Two proximity switches watch a press slide for overtravel. Each needs a holder on the inner side of a tube column.

- The switch is an M12 barrel of 30 g, held by two thin nuts, 18 mm across flats. It points forward, and its axis is 22 mm from the column's face.
- Datum: the plane in which the switch is clamped, 38.9 mm behind the switch's sensing face and 13.8 mm in front of the column.
- The column has two M5 threads on a level line, 35 and 58 mm behind that plane.
- Moving parts of the slide pass 82 mm from the column's face.
- The sensing gap of 2 mm must be adjustable and must hold under the press's vibration.
- Yearly number: 12.

A bent angle does it with one bend and no welding. I laser cut it from 3 mm steel sheet, 30 mm wide. The long leg, 70 mm, lies along the column and takes two M5 screws through 5.5 mm holes at 35 and 58 mm, so the bracket can't turn on a single screw.

The short leg stands out 38 mm, less than half of the 82 mm to the moving slide. Its 12.5 mm hole is 22 mm from the column's face. The nuts reach 10.4 mm from their centre over the corners and so stay clear of the bend, which ends 6 mm up. The gap is set with the two nuts, so the bracket needs no slots that could slip.

The part in OpenSCAD (millimetres):

```openscad
// Switch bracket.

$fn = 96;
eps = 0.01;

CLEARANCE_5 = 5.5;
SHEET = 3.04;
BEND_R = 3;
SWITCH_BRACKET = [70, 38, 30];
SWITCH_HOLES = [35, 58];
SWITCH_OUT = 22;

// Hole along +z from the origin, open at both ends.
module drilled(d, depth) {
    translate([0, 0, -eps])
        cylinder(d = d, h = depth + 2 * eps);
}

// Rectangle with its corner at the origin rounded.
module bend_outline(a, b, r) {
    hull() {
        translate([r, r]) circle(r);
        translate([r, 0]) square([a - r, b]);
        translate([0, r]) square([a, b - r]);
    }
}

// Bent sheet: leg a along x, leg b along y.
module angle_section(a, b) {
    difference() {
        bend_outline(a, b, BEND_R + SHEET);
        translate([SHEET, SHEET])
            bend_outline(a, b, BEND_R);
    }
}

a = SWITCH_BRACKET[0];
b = SWITCH_BRACKET[1];
width = SWITCH_BRACKET[2];

difference() {
    rotate([90, 0, 0])
        linear_extrude(height = width, center = true)
            angle_section(a, b);

    for (x = SWITCH_HOLES)
        translate([x, 0, 0])
            drilled(CLEARANCE_5, SHEET);

    translate([0, 0, SWITCH_OUT])
        rotate([0, 90, 0])
            drilled(12.5, SHEET);
}
```
